Half of an underslung crane hangs from this plate. Take the plate's centre as datum, x along the girder and y along the rail. The girder's 200 mm wide steel flange runs beneath it along x and is welded on, partly from inside the plate's outline; a 10 mm gusset at x = 235 reaches y = 195. On top, two wheel tubes at x = ±122 are clamped through 128 × 50 mm straps at y = ±165, each by M12 bolts 46 mm either side of the tube. A 16 mm dowel at y = 165 fixes each tube along y, yet x must adjust by 4 mm each way. Up to two M12 sensors stand at x = ±25, y = 170. The load is 10 kN, plus 2.4 kNm about x in an emergency stop. Neighbours leave 285 mm inward and 355 mm outward. Yearly need: 20.

Bending between the straps and the girder's edge sets the thickness. In a stop one side carries 5 + 2.4/0.33 = 12.3 kN on a 65 mm lever, 0.8 kNm. Across 500 × 20 mm that is 24 MPa, so S355 plate stays stiff as well as safe.

The outline of 500 × 410 mm takes in the straps, which end at x = 186 and y = 190, and leaves 10 mm beyond the gusset for its weld. The eight bolt slots are 36 × 20 mm and lie along x. The dowels run in slots of 26 × 16.2 mm: 5 mm of adjustment each way across the rail, and only 0.1 mm along it.

A 300 × 130 mm window lets the welder lay a second seam on the girder from inside. The sensors get 12.5 mm holes. The two dowel slots are milled to width, as a profile cut through 20 mm plate does not hold 0.1 mm. Everything else is cut or drilled flat, and the outer edges are ground to 0.5 mm.

The model, in CadQuery:

```python
"""Carriage plate."""

import cadquery as cq

BOTH = (-1, 1)
EDGE = 0.5  # lead-in chamfer and edge break
FLAG_SENSOR_Y = 170
FLAG_LANE = 25
SENSOR_HOLE = 12.5
PLATE_W, PLATE_L, PLATE_T, PLATE_SLOT = 500, 410, 20, (36, 20)
PLATE_WINDOW = (300, 130)  # for an inner seam on the girder
CHEEK_IN = 82
CHEEK_T = 10
CHEEK_OUT = CHEEK_IN + CHEEK_T
TUBE_W = 60
STRAP_PITCH = 92
STRAP_Y = 165
TUBE_X = CHEEK_OUT + TUBE_W / 2
PEG_SLOT = (26, 16.2)


def corners(width, height):
    return [(a * width / 2, b * height / 2) for a in BOTH for b in BOTH]


plate = (
    cq.Workplane("XY")
    .rect(PLATE_W, PLATE_L)
    .extrude(PLATE_T)
    .edges("|Z")
    .fillet(5)
    .faces("<Z or >Z")
    .edges()
    .chamfer(EDGE)
)

strap_slots = (
    cq.Workplane("XY")
    .pushPoints(
        [(x + s * STRAP_PITCH / 2, y) for x, y in corners(2 * TUBE_X, 2 * STRAP_Y) for s in BOTH]
    )
    .slot2D(*PLATE_SLOT)  # they set the gauge to the rail
    .extrude(PLATE_T)
)
peg_slots = (
    cq.Workplane("XY")
    .pushPoints([(s * TUBE_X, STRAP_Y) for s in BOTH])
    .slot2D(*PEG_SLOT)
    .extrude(PLATE_T)
)
window = cq.Workplane("XY").rect(*PLATE_WINDOW).extrude(PLATE_T).edges("|Z").fillet(30)
sensor_holes = (
    cq.Workplane("XY")
    .pushPoints([(s * FLAG_LANE, FLAG_SENSOR_Y) for s in BOTH])
    .circle(SENSOR_HOLE / 2)
    .extrude(PLATE_T)
)

result = plate.cut(strap_slots).cut(peg_slots).cut(window).cut(sensor_holes)
```
